Drone skids need a soft contact with the ground. Two of these go on each skid, one on either side of the leg.

Distances run along the skid from its middle:
- The skid is a smooth 10 mm carbon tube, 150 mm to its end.
- A leg clamp, 13.4 mm in diameter, covers the first 20 mm. An end cap, 12.4 mm in diameter, starts at 138.5 mm.
- The clamp must hang at least 3 mm clear of flat ground before the weight comes on.
- The part must touch the ground close to the cap, for a wide stance.
- It cushions landings of up to 35 N, stays in place without glue, and can be changed by the pilot.
- Grass, gravel and wet.
- 40,000 a year.

Foam gives a soft landing for little weight, and it can hold itself by stretch. The bore is 9 mm, so the 10 mm tube stretches it by 11 % and no glue is needed. Small chamfers at both ends of the bore help it over the tube.

The outside is 21 mm. That leaves the clamp (21 − 13.4) / 2 = 3.8 mm above the ground, with 5.5 mm of foam under the tube to squeeze. The length of 98 mm fits the 118.5 mm between clamp and cap with room to spare, so the sleeve can be pushed right up to the cap.

It is pressed in a two-part mould round mandrels that meet in the bore, then stripped off. The outer edges have 1.5 mm radii. Five round-bottomed grooves, 3 mm wide and 1.8 mm deep, run round it.

The part in CadQuery (millimetres):

```python
"""Foam sleeve.

The skid runs along z. The origin is the sleeve's end towards the leg, 40.5 mm from the skid's middle when the other end touches the cap.
"""

import cadquery as cq

LEAD_IN = 0.5
SLEEVE_D, SLEEVE_L, SLEEVE_EDGE = 21, 98, 1.5
SLEEVE_BORE = 9
GROOVES, GROOVE_W, GROOVE_DEPTH = 5, 3, 1.8

pitch = SLEEVE_L / (GROOVES + 1)
sleeve = (
    cq.Workplane("XY")
    .circle(SLEEVE_D / 2)
    .circle(SLEEVE_BORE / 2)
    .extrude(SLEEVE_L)
    .edges("%CIRCLE")
    .edges(cq.selectors.RadiusNthSelector(0))
    .chamfer(LEAD_IN)
    .edges("%CIRCLE")
    .edges(cq.selectors.RadiusNthSelector(-1))
    .fillet(SLEEVE_EDGE)
)
grooves = (
    cq.Workplane("XZ")
    .pushPoints([(SLEEVE_D / 2, k * pitch) for k in range(1, GROOVES + 1)])
    .slot2D(2 * GROOVE_DEPTH, GROOVE_W)
    .revolve(360, (0, 0, 0), (0, 1, 0))
)

result = sleeve.cut(grooves)
```
